A robot's 4.9 kg battery slides in from behind and needs a stop that keeps it there. Service staff must remove the stop by hand, without tools.

Datum: the middle of the battery's lower rear edge, on the steel floor plate. The plate has two M5 threads at x = ±32, 19 mm behind the battery, for thumb screws with heads 20 across. It ends 44 mm behind the battery at x = ±45.

The battery's handle sticks out 22 mm, with its underside 32 above the plate. A plug sits at one side, from x = −57 outward, 17 to 23 high. Both must stay free. The battery's edges are rounded by 4.

Allow for a 5 g knock: 240 N backward. Dry space, 150 a year.

An angle of folded sheet does this with one bend. I choose 3 mm galvanised steel, laser-cut, which needs no further coating in a dry space.

The upright is 26 high. It reaches well above the battery's 4 mm edge radius and stays 6 below the handle. At 90 wide it ends at x = −45, 12 mm short of the plug.

The foot runs 30 back, inside the plate's edge. Its 5.5 holes lie 19 behind the battery, so a thumb screw's head stands 6 mm clear of the upright and can be gripped.

If all 240 N act at the top edge, the foot sees 240 × 24.5 = 5.9 N m. Across the screw holes 79 mm of width remains, so the stress is 5,900 / (79 × 3² / 6) = 50 MPa. The sheet stays elastic.

The model, in CadQuery:

```python
"""Battery keeper. The brief's datum, the battery's lower rear edge, lies at y = 200, z = 0; y points backward."""

import cadquery as cq

BATTERY_L = 250
BATTERY_Y = 75
KEEPER_W = 90
KEEPER_SCREWS = [(-32, 219), (32, 219)]
COVER_T = 3
CLEARANCE = {3: 3.4, 4: 4.5, 5: 5.5, 6: 6.6, 8: 9}

t, back = COVER_T, BATTERY_Y + BATTERY_L / 2
keeper = (
    cq.Workplane("YZ")
    .polyline([(back, 0), (back + 30, 0), (back + 30, t), (back + t, t), (back + t, 26), (back, 26)])
    .close()
    .extrude(KEEPER_W / 2, both=True)
    .edges(cq.selectors.NearestToPointSelector((0, back + t, t)))
    .fillet(t)
    .edges(cq.selectors.NearestToPointSelector((0, back, 0)))
    .fillet(2 * t)
)
screws = cq.Workplane("XY").pushPoints(KEEPER_SCREWS).circle(CLEARANCE[5] / 2).extrude(2 * t, both=True)

result = keeper.cut(screws)
```
